- Joins a ball screw to its thrust bearings and belt pulley in an electric actuator.
- Datum: front face of the bearing pair; positions run to the rear.
- Screw: soft 8 mm journal from its shoulder at -6 mm to +5.5 mm.
- Bearing pair: 12 mm bore, 0 to 16 mm; inner rings 17.1 mm outside. A fixed ring with an 18 mm bore lies ahead of it.
- Spacer to 18.5 mm, then an M10 x 1 locknut 5 mm thick, which clamps the inner rings.
- Pulley: 8 mm bore, 24 to 33.5 mm, with a radial M4 set screw at 28.75 mm.
- Tail bearing: 6 mm bore, 34 to 38 mm.
- Loads: 0.95 N m, 390 N thrust both ways, 85 N belt pull, 4,500 rpm.
- Yearly need: 5,000.

Bearings and pulley have to run true on one short shaft, so its diameters step down from front to rear and are all turned in one chucking. The steel is free-cutting 11SMnPb30.

A 16 mm collar, 6 mm long, backs the inner rings and turns 1 mm clear of the fixed ring. The journal enters a reamed 8 mm socket that is 1 mm deeper than it needs, so the screw's shoulder squares the joint. A 2.5 mm cross hole in the collar takes a pin. Torque and pull together put about 230 N on each of its two sections, or 47 MPa, without counting press or bond.

The bearing seats are turned to 11.999 and 5.994 mm; 3 µm of nickel brings them to 12.005 and 6.000 mm and keeps rust off. A relief behind the bearing seat lets the M10 x 1 thread run out, and a 6 mm flat receives the set screw.

The model, in build123d:

```python
"""Connecting shaft.

z runs to the rear from the collar's front face, which lies 6 mm ahead of the bearing pair's front face.
Names that end in _X are stations from the front face of the actuator's body.
"""

from math import radians, tan
from build123d import *

EDGE = 0.3
LEAD_IN = 0.5
SLIP = 0.03
PIN_GRIP = 0.02  # pin holes are reamed so much under
RELIEF_W = 2
RELIEF_DEPTH = 0.7
DRILL_POINT, DRILL_PAST, REAM_PAST, REAM_STOCK = 140, 2, 0.6, 0.2
HOLDER_X = 392.5
BUMPER_FLANGE_T = 2
SCREW_X = 12
SCREW_L = 394
JOURNAL_D = 8
BEARING_BORE = 12
LOCK_RING_L = 6
BEARING_Z = BUMPER_FLANGE_T + LOCK_RING_L
BEARING_X = HOLDER_X + BEARING_Z
COLLAR_D, COLLAR_L = 16, 6
SHAFT_X = BEARING_X - COLLAR_L
SHAFT_SOCKET_L = SCREW_X + SCREW_L + 1 - SHAFT_X
CROSS_PIN_D = 2.5
LOCKNUT_D = 10
SEAT_K5 = 0.005
SHAFT_NICKEL_UM = 3
SHAFT_SEAT_END, SHAFT_THREAD_END, SHAFT_PULLEY_END = 23, 30, 40
TAIL_BORE = 6
TAIL_W = 4
SHAFT_SEAT_D = BEARING_BORE + SEAT_K5 - 2 * SHAFT_NICKEL_UM / 1000  # k5 once plated
SHAFT_TAIL_D = TAIL_BORE - 2 * SHAFT_NICKEL_UM / 1000  # js5 once plated
SHAFT_L = SHAFT_PULLEY_END + TAIL_W
PULLEY_BORE, SHAFT_FLAT, SHAFT_FLAT_L = 8, 3.5, 6
SCREW_PULLEY_X = SHAFT_X + SHAFT_THREAD_END
SCREW_PULLEY_W = 9.5
BELT_X = SCREW_PULLEY_X + SCREW_PULLEY_W / 2
CUT = Mode.SUBTRACT
STANDING = (Align.CENTER, Align.CENTER, Align.MIN)


def round_step(d, z0, z1, mode=Mode.ADD):
    with Locations((0, 0, z0)):
        Cylinder(d / 2, z1 - z0, align=STANDING, mode=mode)


def rims(builder, *circles):
    """The round edges about the z axis at each (diameter, z)."""
    return [e for e in builder.edges().filter_by(GeomType.CIRCLE) for d, z in circles
            if abs(2 * e.radius - d) < 1e-3 and (e.arc_center - Vector(0, 0, z)).length < 1e-3]


def half_section(*points):
    """A sketch to revolve about z, from (diameter, z) corners."""
    with BuildSketch(Plane.XZ) as section:
        Polygon(*[(d / 2, z) for d, z in points], align=None)
    return section.sketch


def drill_tip(d):
    return d / 2 / tan(radians(DRILL_POINT / 2))


def blind_hole(d, depth, drill, drill_depth, mouth=EDGE):
    """A drilled hole below z = 0, opened to d by tap or reamer, with a chamfered mouth."""
    with BuildPart() as hole:
        revolve(half_section((0, 0), (drill, 0), (drill, -drill_depth), (0, -drill_depth - drill_tip(drill))), Axis.Z)
        round_step(d, -depth, 0)
        if mouth:
            revolve(half_section((0, 0), (d + 2 * mouth, 0), (0, -d / 2 - mouth)), Axis.Z)
    return hole.part


def reamed(d, depth, fit=0.0):
    return blind_hole(d + fit, depth, d - REAM_STOCK, depth + REAM_PAST)


def sink(tool, points, outward):
    """Cuts the tool into a face at each point."""
    with Locations(*[Plane(origin=p, z_dir=outward) for p in points]):
        add(tool, mode=CUT)


seat, pulley_seat, tail = SHAFT_SEAT_D, PULLEY_BORE - SLIP, SHAFT_TAIL_D
with BuildPart() as shaft:
    round_step(COLLAR_D, 0, COLLAR_L)
    round_step(seat, COLLAR_L, SHAFT_SEAT_END)
    round_step(LOCKNUT_D - 2 * RELIEF_DEPTH, SHAFT_SEAT_END, SHAFT_THREAD_END)
    round_step(LOCKNUT_D, SHAFT_SEAT_END + RELIEF_W, SHAFT_THREAD_END)
    round_step(pulley_seat, SHAFT_THREAD_END, SHAFT_PULLEY_END)
    round_step(tail, SHAFT_PULLEY_END, SHAFT_L)
    chamfer(rims(shaft, (LOCKNUT_D, SHAFT_THREAD_END)), LEAD_IN)
    chamfer(rims(shaft, (COLLAR_D, 0), (seat, SHAFT_SEAT_END), (pulley_seat, SHAFT_PULLEY_END), (tail, SHAFT_L)), EDGE)
    sink(reamed(JOURNAL_D, SHAFT_SOCKET_L), [(0, 0, 0)], (0, 0, -1))
    sink(reamed(CROSS_PIN_D, COLLAR_D + DRILL_PAST, -PIN_GRIP), [(0, COLLAR_D / 2, COLLAR_L / 2)], (0, 1, 0))
    with Locations((0, SHAFT_FLAT, BELT_X - SHAFT_X)):
        Box(PULLEY_BORE, 1, SHAFT_FLAT_L, align=(Align.CENTER, Align.MIN, Align.CENTER), mode=CUT)

result = shaft.part
```
